- Carries a lead screw's nut and passes its pull to two lifting links, one on each side.
- Datum: the screw's axis.
- Nut: bronze, with a barrel 24 mm in diameter and 24 long. Its flange is 6 thick, with four holes for M4 x 16 screws on a 32 mm circle, at 45 degrees. A shim of up to 1 mm goes under the flange.
- Links: each turns on a separate steel axle with a 10.03 mm spigot, 14 long, to be held by this part. Both axles share one line square to the screw. The links' bushes leave 58.2 mm between them.
- A base plate lies 40 mm below the axis.
- Load: up to 2.4 kN along the screw, half on each link, 34 mm from the axis.
- 1,200 a year, indoors.

Two axles out of line would bind the links, so both spigot holes are reamed in one pass across the block. That makes it a single milled piece, in C45, blackened.

It is 58 mm wide, which leaves 0.1 mm to each bush, and 24 thick, the length of the nut's barrel. At 40 mm high it has 8 mm of steel above and below the nut's 24.05 mm bore.

The holes are 10 mm for a press of 0.03 mm. A link's 1.2 kN acts 12 mm from the spigot's middle and presses the hole's edge with about 53 MPa. The spigots end 3 mm short of the nut, so it can be changed with the axles in place. Four M4 threads, 11.5 mm deep, hold the flange, and the corners are chamfered 4 mm.

The part in CadQuery (millimetres):

```python
"""Moving block. The screw's axis is z, and the block's height runs along y. The nut's flange lies on z = 0; the stub axles stand out along x."""

import cadquery as cq

LINK_T = 8
DRY_BUSH_T = 1
SPIGOT_D = 10
SEAT_W = 40
END_PLAY = 0.1
SHORT_Y = SEAT_W / 2 + END_PLAY + DRY_BUSH_T  # inner face of a shorter pair of links, which turn inside the lifting links and don't touch this part
LONG_Y = SHORT_Y + LINK_T + DRY_BUSH_T  # inner face of the lifting links
BLOCK_W = 2 * (LONG_Y - DRY_BUSH_T - END_PLAY)
BLOCK_T = 24
BLOCK_H = 40
NUT_D = 24
NUT_PCD = 32
NUT_PLAY = 0.05
PITCH = {3: 0.5, 4: 0.7, 5: 0.8, 6: 1, 8: 1.25}
LEAD_IN = 0.5  # at the mouth of the nut's bore


def blind_taps(body, size, depth):
    return body.cboreHole(size - PITCH[size], size, depth, depth + 3 * PITCH[size])


body = (
    cq.Workplane("XY")
    .rect(BLOCK_W, BLOCK_H)
    .extrude(-BLOCK_T)
    .edges("|Z")
    .chamfer(4)
    .faces(">Z")
    .workplane(origin=(0, 0, 0))
    .hole(NUT_D + NUT_PLAY)
    .faces(">Z")
    .edges("%CIRCLE")
    .chamfer(LEAD_IN)
)

stub_bore = (
    cq.Workplane("YZ", origin=(0, 0, -BLOCK_T / 2))
    .circle(SPIGOT_D / 2)
    .extrude(BLOCK_W / 2, both=True)
)
body = body.cut(stub_bore)

nut_screws = (
    body.faces(">Z")
    .workplane(origin=(0, 0, 0))
    .polarArray(NUT_PCD / 2, 45, 360, 4)
)
body = blind_taps(nut_screws, 4, 11.5)

result = body
```
